A servo motor lies across a robot's forearm, in a window of the casting, and drives the wrist by belt. It needs a carrier on the window's outer face that can tension the belt.

- Datum: the motor's shaft, with y along the belt.
- Window: 46 mm along y, and from −22 to +28 mm across it.
- M4 threads in the casting's face at y = ±27.5 mm.
- Motor: 40 mm square, 0.64 kg; its mounting face is level with the casting's face. Pilot 30 × 2.5 mm; two M4 screws on a 46 mm circle at 45° and 225°, put in from the motor's side through a 4 mm flange.
- Pulley: flange 41 mm across, starting 13 mm above the casting's face.
- Belt cover: on the side away from the wrist (+y), the inside of its rear wall stands 35.4 mm from the shaft at mid-travel, measured 4 mm above the casting's face and square to the wall. That line leans 10° from +y toward −x.
- Travel ±1.5 mm along y; belt pull up to 100 N.
- 600 a year, indoors.

The casting's threads lie beyond the ends of the window, so the carrier is a bridge: a 42 mm square over the motor with a tapering ear at each end, 66 mm long in all. Each ear reaches 10 mm past the window's edge and still rests on 8.5 mm when the motor is moved.

The ears' slots run along the belt, 4.5 mm wide with 3 mm between end centres, for the ±1.5 mm of travel. Their screw heads end about 9 mm above the casting, under the pulley's flange at 13 mm. The flange's edge is about 21 mm from the shaft, so a key still reaches screws at 27.5 mm.

The belt cover's rear wall, 35.4 mm from the shaft, limits the ears' length. Both ears end 33 mm from the shaft. Toward the wall the ear's rounded corner then reaches 34.6 mm at full take-up, which leaves a gap of about 0.8 mm. With ears that end at 34 mm it would reach 35.6 mm and hit the wall by 0.2 mm, so the plate would miss the full travel with the cover on. Beyond each slot 1.75 mm of steel remains.

I use 4 mm S235. It gives the motor's M4 screws one diameter of thread in the plate itself, and a 30.3 mm hole centres the pilot. The plate is laser cut, tapped, tumbled and zinc plated.

The model, in build123d:

```python
"""Motor plate. For the motor that drives the wrist."""

import math
from dataclasses import dataclass
from build123d import *

@dataclass(frozen=True)
class Holes:
    """Equal holes. They start at the points and run against up."""
    at: list
    up: tuple
    d: float
    depth: float
    kind: str = "plain"  # or "tap" or "ream"
    through: bool = False
    sink: tuple = ()  # counterbore or spot face above the points: diameter, height

    @property
    def pitch(self):
        return PITCH[self.d]

    @property
    def drill(self):
        return {"plain": self.d, "ream": self.d - 0.15}.get(self.kind) or round(self.d - self.pitch, 2)

    @property
    def reach(self):
        """Depth to which the last tool cuts its full size."""
        return self.depth + self.through * (2 * self.pitch + 0.1 if self.kind == "tap" else STOCK)

    @property
    def drilled(self):
        """Depth of the drill's full diameter."""
        return self.reach + (2 * self.pitch if self.kind == "tap" else 1 if self.kind == "ream" else 0)

    @property
    def point(self):
        """Height of the drill's 118 degree point; large drills are flat."""
        return drafted(self.drill / 2, 31) if self.drill <= 25 else 0

    def places(self, above=0):
        return [plane(Vector(p) + Vector(self.up) * above, self.up).location for p in self.at]


@dataclass(frozen=True)
class Motor:
    """200 V AC servo motor with a holding brake and an absolute encoder. Its flange face is z = 0, the shaft points to +z."""
    watts: int
    length: float
    grams: int
    shaft: float
    key: float
    rotor_length: float
    frame: float = 60
    flange: float = 6
    pilot: tuple = (50, 3)
    shaft_length: float = 30
    circle: float = 70
    holes: int = 4
    rotor_d: float = 30
    brake_length: float = 29
    encoder_length: float = 18
    plug: tuple = (9, 16, 14)
    holding: float = 1.5

    @property
    def screws(self):
        return circle(self.circle, self.holes, self.holes / 8)


X = (1, 0, 0)
Y = (0, 1, 0)
ZN = (0, 0, -1)


def plane(at, up):
    """A plane that faces up, with its x along the part's x where it can be."""
    return Plane(at, x_dir=Y if abs(Vector(up).X) > 0.999 else Vector(X) - Vector(up) * Vector(up).X, z_dir=up)


def polar(r, degrees):
    return r * math.cos(math.radians(degrees)), r * math.sin(math.radians(degrees))


def circle(d, count, start=0.5):
    return [polar(d / 2, (k + start) * 360 / count) for k in range(count)]


def both(points):
    """The points and their mirror images in the first coordinate."""
    return [*points, *((-a, b) for a, b in reversed(points) if a)]


def on_z(z, points):
    return [(x, y, z) for x, y in points]


PITCH = {3: 0.5, 4: 0.7, 5: 0.8, 6: 1, 8: 1.25, 10: 1.5}
CLEAR = {3: 3.4, 4: 4.5, 5: 5.5, 6: 6.6}
STOCK = 2
DRAFT = 1
SMALL = dict(frame=40, flange=4, pilot=(30, 2.5), shaft_length=25, circle=46, holes=2, rotor_d=20, brake_length=34, encoder_length=16, plug=(6, 12, 8),
             holding=0.38)
MOTOR_100 = Motor(100, 101, 640, shaft=8, key=3, rotor_length=32, **SMALL)
SLIDE = 1.5  # each way, to tension a belt
MOTOR_PLATE, MOTOR_PLATE_SIDE, MOTOR_EAR, MOTOR_EAR_RADIUS = 4, 42, 27.5, 5
MOTOR_EAR_END = 33  # from the shaft; at full take-up the ear clears the belt cover's rear wall by 0.8
MOTOR_EARS = [(0, MOTOR_EAR), (0, -MOTOR_EAR)]


def outline(points, radius=0, frame=Plane.XY, inset=0):
    """A polygon with round corners. A third number on a point is its own radius."""
    if sum(a[0] * b[1] - a[1] * b[0] for a, b in zip(points, [*points[1:], points[0]])) < 0:
        points = points[::-1]
    with BuildSketch(frame) as sketch:
        Polygon(*[p[:2] for p in points], align=None)
        for a, b, *own in points:
            if r := own[0] if own else radius:
                fillet(sketch.vertices().sort_by_distance((a, b, 0))[0], r)
        if inset:
            offset(amount=-inset)
    return sketch.sketch


def turned(profile, frame=Plane.XY):
    """A solid of revolution through (r, z), about the frame's z."""
    with BuildPart() as body:
        revolve(outline(profile, 0, Plane.XZ), Axis.Z)
    return body.part.moved(frame.location)


def drafted(height, degrees=DRAFT):
    return height * math.tan(math.radians(degrees))


def drill(*patterns):
    """Cuts the holes into the part that is being built."""
    tools = []
    for h in patterns:
        top, r, core = h.sink[1] + 1 if h.sink else 1, h.d / 2, h.drill / 2
        profile = [(0, top), *([(h.sink[0] / 2, top), (h.sink[0] / 2, 0), (r, 0)] if h.sink else [(r, top)])]
        profile += {"plain": [], "ream": [(r, -h.drilled)], "tap": [(r, -h.reach), (core, -h.reach)]}[h.kind] + [(core, -h.drilled), (0, -h.drilled - h.point)]
        tool = turned(profile)
        tools += [tool.moved(place) for place in h.places()]
    add(tools, mode=Mode.SUBTRACT)


MOTOR_PLATE_HOLES = Holes(on_z(0, MOTOR_100.screws), ZN, 4, MOTOR_PLATE, "tap", True)


def sliding_plate(edge, ears):
    """A plate for a 40 mm motor. Its slots run along the belt."""
    with BuildPart() as plate:
        extrude(edge, MOTOR_PLATE)
        with BuildSketch():
            with Locations(*ears):
                SlotCenterToCenter(2 * SLIDE, CLEAR[4], rotation=90)
            Circle(MOTOR_100.pilot[0] / 2 + 0.15)
        extrude(amount=MOTOR_PLATE, mode=Mode.SUBTRACT)
        drill(MOTOR_PLATE_HOLES)
    return plate.part


half, tip = MOTOR_PLATE_SIDE / 2, MOTOR_EAR_END

result = sliding_plate(outline(both([(MOTOR_EAR_RADIUS, -tip), (half, -half), (half, half), (MOTOR_EAR_RADIUS, tip)]), MOTOR_EAR_RADIUS), MOTOR_EARS)
```
